Two flanged ball bearings, 17 x 26 x 5 mm with flanges 1.1 mm thick, carry a pulley hub in a block 18 mm long, one from each end with its flange outside, and this part keeps their inner rings apart on the hub's 17.005 mm seat. The inner rings are pressed onto the hub until they meet this part, and may each be up to 0.12 mm narrower than nominal, yet the two flanges must never be squeezed against the block; the rings' shoulders measure about 19.9 mm outside, and nothing may rub on the outer rings or shields. Yearly need: 120.

The length is the whole design. Over the two flanges the block measures 18 + 2 × 1.1 = 20.2 mm, and the two inner rings fill 10 mm of that. A spacer of 10.2 mm would leave no play, and two narrow rings would then squeeze the flanges by 0.24 mm. I add 0.3 mm, which gives 10.5 mm. With two narrow rings 0.06 mm of play remains, and errors in this part's length and the block's must fit within it. So this part is turned to 10.5 mm, +0.05/0, and the block may be at most 0.05 mm over its 18 mm: in the worst case 0.01 mm of play is left.

The bore is 17.1 mm, so the ring slides over the seat by hand. The outside is 19.5 mm, just under the inner rings' shoulders, so it touches nothing that stands still. The wall is 1.2 mm.

It is a plain ring turned from 303 stainless bar, which cuts easily and needs no plating that would change the length. Both end faces are cut square to the bore, since they set the bearings.

The part in CadQuery (millimetres):

```python
"""Hub spacer."""

import cadquery as cq

BEARING_BORE, BEARING_W, BEARING_FLANGE_W = 17, 5, 1.1  # F6803
PAIR_PLAY = 0.3  # the spacer between a pair's inner rings holds their flanges that much clear of the housing, which leaves room for the rings' ISO 492 width tolerance
MIDDLE_Y0 = 69
MIDDLE_Y1 = 87
HUB_SHOULDER = MIDDLE_Y0 - BEARING_FLANGE_W
SPACER_Y, SPACER_D = MIDDLE_Y1 + BEARING_FLANGE_W + PAIR_PLAY, 19.5
SPACER_BORE = BEARING_BORE + 0.1
SPACER_Y0, SPACER_Y1 = HUB_SHOULDER + BEARING_W, SPACER_Y - BEARING_W

ring = (
    cq.Workplane("XY")
    .circle(SPACER_D / 2)
    .circle(SPACER_BORE / 2)
    .extrude(round(SPACER_Y1 - SPACER_Y0, 3))
)

result = ring
```
